Upper rear cover of a spraying drone, over the power electronics and around the battery bay. Datum: frame's middle, at the beams' underside; x aft, z up.

- Lower cover: meets it at z = 0, round the tail through (297, ±163), (327, ±80) and (332, 0).
- Four M4 nuts in a shelf with its top at z = 58.3: (262, ±86) and (294, ±34). Screws go in from above.
- The battery drops in at x = 93 to 211, y = ±124; its socket reaches x = 240.
- Frame corner brackets stand 7 mm out from y = ±175, x = 139 to 243, up to z = 65, and on to x = 262 up to z = 28.
- Frame beams, 56 mm high: side beams at y = ±147 to ±175, ending at x = 242, and a crossbeam between them at x = 214 to 242.
- The shelf covers x = 216 to 308, y = ±100. The battery plug on it reaches x = 250 at y = ±29, up to z = 67.3.
- Two satellite antennas, 30 mm across and 27 high, at (204, ±153), tops at z = 149, need a clear radio path upward.
- A flat radio antenna sits inside the rear wall.
- Sun, crop chemicals, daily washing. 1,200 a year.

Antennas must work through the cover, which rules out metal, and it lives in the sun, so I mould it in ASA. The wall is 2.2 mm.

The battery decides the plan: two horns pass beside the bay and join behind it. The bay's side walls start 3 mm from the pack and lean away from it by 1°, which also serves as draft. Each horn carries a tapered post, 32 mm high, with an antenna bonded under its top.

The screws must reach a shelf deep inside. Four conical wells lead down to it, so short M4 × 8 screws clamp the plastic directly on metal and a driver reaches them from above. Left open, each well would keep 3 to 4 ml of wash water and spray residue on its screw, and a drain would let it out over the power electronics. So I shut each mouth, 10 to 11 mm wide, with a ribbed plug of soft EPDM rubber, 12 mm across, pushed in flush with the mouth's lowest edge, so that water runs off it. A pick draws the plug out when the screw must be reached.

Notches in the lower rim clear the beams, corner brackets, shelf and battery plug. They widen toward the opening, so the cover drops on from above and the mould opens in one direction.

The model, in build123d:

```python
"""Tail cover. z is measured from the ground: the brief's z = 0, the beams' underside, is z = 384 here."""

import functools
import math
from build123d import *

FRAME_Z = 412
BEAM_H = 56
FRAME_X = 242
BEAM_TOP, BEAM_BOTTOM = FRAME_Z + BEAM_H / 2, FRAME_Z - BEAM_H / 2
COVER_WALL = 2.2
TAIL_SEAM = BEAM_BOTTOM
TAIL_PLAN = [(135, 0), (135, 179), (240, 179), (297, 163), (327, 80), (332, 0)]
TAIL_TOP = 503
TAIL_EAVE = 463
POST_X, POST_Y, POST_D, POST_H = 204, 153, 38, 32
TAIL_SCREWS = [(x, side * y) for x, y in ((262, 86), (294, 34)) for side in (1, -1)]
SHELF_T = 2.28
SHELF_TOP = BEAM_TOP + SHELF_T
CUT = Mode.SUBTRACT
BOTH = (1, -1)


def tan(degrees):
    return math.tan(math.radians(degrees))


def several(things):
    return things if isinstance(things, list) else [things]


def pin(at, way, d, length, draft=0, mode=Mode.ADD):
    """Round bosses or holes from one place or a list of them; d holds at the start, and narrows by the draft."""
    planes = [Plane(Vector(p), z_dir=Vector(way)) for p in several(at)]
    add([Solid.make_cone(d / 2, d / 2 - length * tan(draft), length, p) if draft else Solid.make_cylinder(d / 2, length, p) for p in planes], mode=mode)


def outline(points, radius=0):
    """A face from (x, y) or (x, y, corner radius) points."""
    if sum(a[0] * b[1] - b[0] * a[1] for a, b in zip(points, [*points[1:], points[0]])) < 0:
        points = points[::-1]
    with BuildSketch(mode=Mode.PRIVATE) as sketch:
        Polygon(*[p[:2] for p in points], align=None)
        for p in points:
            if r := (p[2] if len(p) > 2 else radius):
                fillet(sketch.vertices().sort_by_distance((*p[:2], 0))[0], r)
    return sketch.sketch.face()


def rectangle(x0, x1, y0, y1, radius=0):
    return outline([(x0, y0), (x1, y0), (x1, y1), (x0, y1)], radius)


def pad(faces, planes, height, draft=0, mode=Mode.ADD):
    """Extrudes faces from planes, along their normal or against it; they narrow by the draft."""
    flats = [f if height > 0 else f.mirror(Plane.XZ) for f in several(faces)]
    solids = [Solid.extrude_taper(f if f.normal_at().Z > 0 else -f, (0, 0, abs(height)), draft) if draft else Solid.extrude(f, (0, 0, abs(height))) for f in flats]
    ways = [p if height > 0 else Plane(p.origin, p.x_dir, -p.z_dir) for p in several(planes)]
    add([solid.moved(Location(way)) for way in ways for solid in solids], mode=mode)


def level(z):
    return Plane.XY.offset(z)


def walls(plan, z, lean):
    """Planes through the sides of a half plan at height z, leaning in above it by lean degrees (below, if negative)."""
    ways = [Vector(a[1] - b[1], b[0] - a[0], 0).normalized() for a, b in zip(plan, plan[1:])]
    return [Plane((*a, z), z_dir=way + Vector(0, 0, tan(lean))) for a, way in zip(plan, ways)]


def floor_at(z):
    return Plane((0, 0, z), z_dir=(0, 0, -1))


def faceted(planes, inset=0, radius=0, symmetric=True):
    """The solid behind all the planes and their mirror images, with its edges rounded."""
    with BuildPart(mode=Mode.PRIVATE) as body:
        Box(1500, 1500, 1500)
        for plane in planes:
            o, n = plane.origin, plane.z_dir
            for side in BOTH if symmetric and abs(n.Y) > 1e-6 else (1,):
                split(bisect_by=Plane((o.X, side * o.Y, o.Z), z_dir=(n.X, side * n.Y, n.Z)).offset(-max(inset, radius) if radius else -inset), keep=Keep.BOTTOM)
        if radius and radius > inset:
            offset(amount=radius - inset, kind=Kind.ARC)
    return body.part


@functools.cache
def tail_body(inset=0):
    """Upper tail: two horns round the battery bay, each with an antenna post."""
    slopes = walls(TAIL_PLAN[3:], TAIL_EAVE, 52)
    with BuildPart(mode=Mode.PRIVATE) as body:
        add(faceted([*walls(TAIL_PLAN, TAIL_SEAM, 1), *slopes, *walls(TAIL_PLAN[:2], TAIL_TOP - 14, 35), level(TAIL_TOP), floor_at(TAIL_SEAM - 30)], inset, 4))
        add(faceted(walls([(0, 0), (0, 126), (FRAME_X + 2, 126), (FRAME_X + 2, 0)], TAIL_SEAM, -1), -inset), mode=CUT)
        for side in BOTH:
            pin((POST_X, side * POST_Y, TAIL_TOP - 4), (0, 0, 1), POST_D + 1 - 2 * inset, POST_H + 4 - inset, 7)
        fillet(body.edges().group_by(Axis.Z)[-1], 4 - inset)
        split(bisect_by=level(TAIL_SEAM - inset))
    return body.part


def notch(x0, x1, y0, y1, z0, z1):
    """A gap in a cover's rim, wider towards z0, where it opens."""
    pad(rectangle(x0, x1, y0, y1, 3), level(z0), z1 - z0, 2, CUT)


def well(x, y, floor, inset, way=1):
    """The cone round a sunk screw; way 1: the screw goes in from below."""
    pin((x, y, floor - way * inset), (0, 0, -way), 12.6 - 2 * inset, 170, -1)


@functools.cache
def tail_wells(inset):
    with BuildPart(mode=Mode.PRIVATE) as wells:
        for x, y in TAIL_SCREWS:
            well(x, y, SHELF_TOP, inset, -1)
    return wells.part


with BuildPart() as cover:
    add(tail_body())
    add(tail_body(COVER_WALL), mode=CUT)
    add(tail_wells(0) & tail_body(COVER_WALL / 2))
    add(tail_wells(2), mode=CUT)   # a 12 mm rubber plug shuts each mouth
    for x, y in TAIL_SCREWS:
        pin((x, y, SHELF_TOP), (0, 0, 1), 4.5, 3, mode=CUT)
    notch(100, FRAME_X + 9, -150, 150, TAIL_SEAM - 1, SHELF_TOP + 0.7)
    notch(200, 260, -30, 30, BEAM_TOP, SHELF_TOP + 10)
    for side in BOTH:
        notch(100, FRAME_X + 3, side * 130, side * 200, TAIL_SEAM - 1, BEAM_TOP + 1)
        notch(120, FRAME_X + 6.5, side * 168, side * 200, TAIL_SEAM - 1, FRAME_Z + 38.5)
        notch(FRAME_X, FRAME_X + 21, side * 165, side * 200, TAIL_SEAM - 1, FRAME_Z + 1)

result = cover.part
```
